A crank and a drive link work in the open on the front of a derailleur's motor casing, and this cover shields them from mud, shoes and fingers. Take the crank's shaft on the casing's front face as datum. The casing reaches 31.5 mm inboard, 8.4 mm outboard and 17.4 mm up, and its two holes for 2.2 mm tapping screws lie 12.05 mm up, at 12.05 mm inboard and 4.65 mm outboard. The moving parts sweep a radius of 12 mm, as the crank swings from 21 degrees below the inboard direction to 63 degrees above it, and stand 9 mm forward. The link leaves downward to a lever. Inboard of 11.5 mm the bicycle mount fills the space up to 0.4 mm above the shaft; its tongue, 23 to 29 mm inboard, rises to 13.8 mm. A casing skirt at the inboard edge stands up to 2 mm forward. 60,000 a year, outdoors.

The cover carries no working load but takes knocks, so it is a thin shell: PBT with 30% glass, injection-moulded, with 1.2 mm walls.

Its outline follows the casing's, so the two run flush. The front leans back toward the top, where the room is not needed, and its edge there is rounded. The underside is open for the drive link. The rim sits higher on the inboard side, where it passes 0.2 to 0.4 mm above the mount, and a notch takes the casing's skirt.

Two bosses reach back to the casing's face. Each has a counterbore open to the front, so the screw's head seats deep inside, on 1.5 mm of plastic, and a short 8 mm screw is enough. The outboard boss is tied to the side wall. Both stay clear of the crank's sweep.

The mould's core leaves rearward and also forms the open underside, so no slide is needed. Walls and bosses have half a degree of draft.

The part in FreeCAD (millimetres):

```python
"""Linkage cover. x runs rearward, y outboard, z up.

The crank's shaft meets the casing's front face at (10.5, 33.55, 16.94); the gears' figures below only place that shaft.
"""

from math import atan2, cos, degrees, radians, sin, tan
import FreeCAD as App
import Part
from FreeCAD import Vector


def polar(r, angle, at=(0, 0)):
    return at[0] + r * cos(radians(angle)), at[1] + r * sin(radians(angle))


def heading(p, q):
    return degrees(atan2(q[1] - p[1], q[0] - p[0]))


WORM_M = 0.3
WORM_D = 5.4
WHEEL_Z = 36
MODULE = 0.4
PINION_Z = 10
MIDDLE_Z = 44
SECTOR_Z = 50
MOTOR_Z = 26.3
WHEEL = (10.8, MOTOR_Z - (WORM_D + WORM_M * WHEEL_Z) / 2)
MESH_1, MESH_2 = -5, -1.5  # directions from axle to axle
MIDDLE = polar(MODULE * (PINION_Z + MIDDLE_Z) / 2, MESH_1, WHEEL)
OUTPUT = polar(MODULE * (PINION_Z + SECTOR_Z) / 2, MESH_2, MIDDLE)
STEP_X = 8.3
STEP_Z = 17.3
COVER_WALL = 1.2
DRAFT = 0.5
CASE_Y = (2, 42)
CASE_Z = (4.7, 34.4)
CASE = [(CASE_Y[0], CASE_Z[1], 1.7), (CASE_Y[0], 13.1, 1.7), (5, 13.1, 0.5), (15.2, CASE_Z[0], 5),
        (CASE_Y[1], CASE_Z[0], 5), (CASE_Y[1], CASE_Z[1], 5)]  # (y, z, corner radius)
CASE_X = (10.5, 32)
HOOD = [(-5.2, 6), (16, 6), (16, 35), (6, 34.1, 14), (0.4, 31.6, 5)]  # (x, z) of the linkage cover
HOOD_SCREWS = [(21.5, 29), (38.2, 29)]
HOOD_SEAT = 9


def side(x):
    """Sketches are (y, z); extrusions go rearward."""
    return App.Placement(Vector(x, 0, 0), App.Rotation(Vector(1, 1, 1), 120))


def facing(y):
    """Sketches are (x, z); extrusions go toward the bicycle's frame."""
    return App.Placement(Vector(0, y, 0), App.Rotation(Vector(1, 0, 0), 90))


def outline(corners, plane, inset=0):
    """An anticlockwise polygon of (u, v) or (u, v, radius), moved inward by inset."""
    bends = []
    for p, q, r in zip(corners[-1:] + corners, corners, corners[1:] + corners[:1]):
        turn = (heading(q, r) - heading(p, q) + 180) % 360 - 180
        inward = heading(p, q) + 90 + turn / 2
        point = polar(inset / cos(radians(turn / 2)), inward, q)
        radius = q[2] - (inset if turn > 0 else -inset) if len(q) > 2 else 0
        bend = [point]
        if radius > 0:
            reach = radius * tan(radians(abs(turn) / 2))
            depth = radius * (1 / cos(radians(turn / 2)) - 1)
            bend = [
                polar(-reach, heading(p, q), point),
                polar(depth if turn > 0 else -depth, inward, point),
                polar(reach, heading(q, r), point),
            ]
        bends.append([plane.multVec(Vector(u, v, 0)) for u, v in bend])
    edges = []
    for bend, following in zip(bends, bends[1:] + bends[:1]):
        if len(bend) == 3:
            edges.append(Part.Arc(*bend).toShape())
        edges.append(Part.LineSegment(bend[-1], following[0]).toShape())
    return Part.Wire(edges)


def drafted(corners, x, length, draft=DRAFT, inset=0):
    """A prism on the (y, z) outline at x that narrows by the draft along its length."""
    end = inset + abs(length) * tan(radians(draft))
    return Part.makeLoft([outline(corners, side(x), inset), outline(corners, side(x + length), end)], True, True)


def post(at, d, x0, x1):
    """A moulded boss of diameter d at its free end x1."""
    base = d + 2 * abs(x1 - x0) * tan(radians(DRAFT))
    return Part.makeCone(base / 2, d / 2, x1 - x0, Vector(x0, *at), Vector(1, 0, 0))


def skirt():
    """(x, z) of the seam between casing and linkage cover."""
    return [(STEP_X + 0.2, 13.3), (CASE_X[0] + 1, 13.3), (CASE_X[0] + 1, 33.4), (CASE_X[0], 33.4), (STEP_X + 0.2, STEP_Z)]


def hood_body(inset):
    """The linkage cover's outside, or with inset its room."""
    casing = [CASE[0], (CASE_Y[0], 4), (CASE_Y[1], 4), CASE[-1]]
    end = CASE_Y[0] + inset
    body = Part.Face(outline(HOOD, facing(45), inset)).extrude(Vector(0, end - 45, 0))
    rim = []
    for edge in body.Edges:
        middle = edge.CenterOfMass
        if middle.y < end + 0.01 and middle.z > 8 and middle.x < 14:  # all but the lower and rear edges
            rim.append(edge)
    return body.makeFillet(2.5 - inset, rim).common(drafted(casing, CASE_X[1], -40, inset=inset))


hood = hood_body(0).cut(hood_body(COVER_WALL))
mid_wall = hood_body(COVER_WALL / 2)
for at in HOOD_SCREWS:
    hood = hood.fuse(post(at, 6.6, -3, CASE_X[0]).common(mid_wall))
    if at[0] > OUTPUT[0]:  # this boss is tied to the outer wall
        low, high = at[1] - 2.4, at[1] + 2.4
        tie = drafted([(at[0], low), (CASE_Y[1], low), (CASE_Y[1], high), (at[0], high)], -3, 14)
        hood = hood.fuse(tie.common(mid_wall))
    hood = hood.cut(
        Part.makeCone(4.6 / 2, 4.6 / 2 + 14 * tan(radians(DRAFT)), 14, Vector(HOOD_SEAT, *at), Vector(-1, 0, 0))
    )
    hood = hood.cut(Part.makeCylinder(2.4 / 2, 4, Vector(8, *at), Vector(1, 0, 0)))

hood = hood.cut(Part.makeBox(9, 45, 40, Vector(CASE_X[0], 0, 0)))
seam = outline([(x - 0.1, z) for x, z in skirt()], facing(4))
hood = hood.cut(Part.Face(seam).extrude(Vector(0, -4, 0)))
hood = hood.cut(
    drafted(
        [(0, 0), (45, 0), (45, 11.7), (24, 11.7, 1), (22, STEP_Z + 0.4, 1), (0, STEP_Z + 0.4)],
        CASE_X[0],
        -17,
        draft=1,
    )
)

result = hood.removeSplitter()
Part.show(result)
```
